- Two sealed ball bearings, 10 × 26 × 8, stand in one 26 mm bore of a rope swivel. This part keeps their outer rings apart.
- Datum: upper face of the first bearing. The second begins at 10 mm.
- A separate ring, 14 mm across and 10 mm long, already spaces the inner rings, which are 15.1 mm across and turn against the outer ones.
- Axial load: up to 500 N, passed from one outer ring to the other.
- It must slide in by hand. Damp may reach it if a seal fails.
- 20 a year.

The length must match the inner ring's 10 mm. If this ring is longer, clamping the spindle pushes the balls sideways against their races; if it is shorter, the outer rings have play. A plain 10 mm isn't enough for that: at the usual ±0.2 mm the two rings could differ by 0.4 mm, and bearings of this size have only a few hundredths of axial play. Both faces are therefore turned square, and this ring and its inner ring are faced to 10 mm as a pair, equal within 0.02 mm by micrometer, and kept together.

Outside it measures 25.9 mm, 0.05 mm a side under the bore, so it drops in without tilting. The bore is 22 mm. That leaves 3.45 mm a side to the turning inner rings and 4 mm to the inner spacer, while the face still covers 147 mm². At 500 N this is 3.4 MPa, so strength does not decide the wall.

I use stainless 303 because it turns cleanly and won't rust beside stainless bearings. There are no holes or steps, so it can go in either way round.

The part in CadQuery (millimetres):

```python
"""Outer spacer."""

import cadquery as cq

BEARING_D = 26
BEARING_W = 8
BEARING_SPAN = 18
LIP_D = 22
SPIGOT_PLAY = 0.1
BEARING_GAP = BEARING_SPAN - BEARING_W
SPIGOT_D = BEARING_D - SPIGOT_PLAY

spacer = (
    cq.Workplane("XY")
    .circle(SPIGOT_D / 2)
    .circle(LIP_D / 2)
    .extrude(BEARING_GAP)
)

result = spacer
```
